If an electric cylinder overruns its outward stroke, a ring round the rod must catch the moving carrier, which brings 3.3 J at 600 mm/s, before metal meets metal. The ring sits in a seat 29 mm in diameter and 2 mm deep, with a groove 30 mm in diameter and 0.9 mm wide at its floor, and must stay there without glue; a 21.96 mm rod slides through it, the body's bore round it is 33 mm, and it may reach up to 8 mm from the seat's floor, which leaves 2 mm to the carrier at the end of its normal stroke. Such a crash is rare, but light touches are possible, at 5 to 40 °C; 1,000 rings are needed a year.

The ring has to absorb energy in little length and snap into place, which suits moulded polyurethane (TPU) of 90 Shore A.

It is 8 mm thick, so 6 mm stands clear of the seat. I estimate that 3.3 J squeezes it by 2.8 mm, still to be tested. Rubber keeps its volume, so it needs room to bulge: the free part holds about 1.33 cm³, and the space between rod and bore at 3.2 mm of height is 477 x 3.2 = 1.53 cm³. It is then 87% full, and a much wider ring would lock solid.

The bore is 23 mm, about 0.5 mm clear of the rod all round. The body is 28.8 mm to drop into the seat, and a bead of 29.8 x 0.7 mm at its foot snaps past the 29 mm lip into the groove. Both walls have 1° of draft.

The model, in FreeCAD:

```python
"""Front bumper."""

import math

import FreeCAD as App
import Part
from FreeCAD import Vector

FRONT_BUMPER = (29, 23, 8)
BUMPER_PLAY = 0.2
BUMPER_DRAFT = 1
BEAD_D, BEAD_T = 0.8, 0.7  # a bumper's bead, by so much larger than its seat


def bumper(seat, bore, thickness):
    """A ring that stands in its seat at z = 0."""
    radius = (seat - BUMPER_PLAY) / 2
    draft = thickness * math.tan(math.radians(BUMPER_DRAFT))
    ring = Part.makeCone(radius, radius - draft, thickness)
    bead = Part.makeCylinder((seat + BEAD_D) / 2, BEAD_T)
    hole = Part.makeCone(bore / 2, bore / 2 + draft, thickness)
    return ring.fuse(bead).cut(hole).removeSplitter()


result = bumper(*FRONT_BUMPER)
Part.show(result)
```
